This part leads material between a duct and the round body of an airlock valve. Each valve has one above and one below, so 300 a year.

Take the body's axis as datum. The body is a horizontal cylinder of 252 mm outside radius with a 253 mm round opening. The part stands on its outer surface, centred on that opening, and keeps a 254 mm bore for the duct. It ends 327 mm from the datum, flush with the face of a 6 mm bolting flange that is welded round it and cut to suit. On one side the body carries a rim whose near face is 136 mm from the port's centreline; leave room for a weld there. The upper one carries the whole valve, 133 kg. Dust is abrasive and pressure is 5 kPa.

A rolled shell in 4 mm S235 does this without a pattern or a press tool. Strength is no issue: 1.3 kN over π × 258 × 4 mm² is 0.4 MPa. The thickness is there for wear and welding. The outside radius of 131 mm leaves 5 mm to the rim, enough for a 3 mm fillet. The rim stands 33 mm above the body, though, and no torch reaches the bottom of so narrow a slot: weld this part to the body all round before the rim goes on.

The blank is laser cut with a developed saddle, then rolled. The wall ends up 75 mm high along the body's crown and 109 mm at the sides. Its edges stay square to the sheet, so the inner edge rests on the body while the gap opens outward, to 2.4 mm at the sides. That gap takes the weld.

The butt seam sits where the wall is lowest, which makes it the shortest weld.

The part in FreeCAD (millimetres):

```python
"""Neck."""

import math

import FreeCAD as App
import Part
from FreeCAD import Vector

SEAM = 0.25  # root gap of a rolled shell's butt weld
AXIS_Z = 327
DRUM_R = 247
DRUM_T = 5
DRUM_OUT = DRUM_R + DRUM_T
NECK_R, NECK_T = 127, 4


def rolled_shell(radius, thickness, bottom, top):
    """A shell rolled about z, with its seam toward +x."""
    half_gap = math.degrees(SEAM / radius / 2)
    base = Vector(0, 0, bottom)
    axis = Vector(0, 0, 1)
    outside = Part.makeCylinder(
        radius + thickness, top - bottom, base, axis, 360 - 2 * half_gap
    )
    outside.rotate(Vector(0, 0, 0), axis, half_gap)
    return outside.cut(Part.makeCylinder(radius, top - bottom, base, axis))


def saddle_curve(radius, angles):
    """The inner edge of the neck on the drum, moved out square to the wall."""
    points = [
        Vector(
            radius * math.cos(a),
            radius * math.sin(a),
            math.sqrt(DRUM_OUT**2 - (NECK_R * math.sin(a)) ** 2),
        )
        for a in angles
    ]
    curve = Part.BSplineCurve()
    curve.interpolate(Points=points, Parameters=angles)
    return curve


# The saddle's ends lie inside the seam gap, clear of the wall
start = SEAM / NECK_R / 4
steps = 180
angles = [start + (2 * math.pi - 2 * start) * i / steps for i in range(steps + 1)]
inner = saddle_curve(NECK_R - NECK_T, angles)
outer = saddle_curve(NECK_R + 2 * NECK_T, angles)
saddle = inner.makeRuledSurface(outer).toShape().extrude(Vector(0, 0, -DRUM_OUT))

neck = rolled_shell(NECK_R, NECK_T, NECK_R, AXIS_Z).cut(saddle)

result = neck
Part.show(result)
```
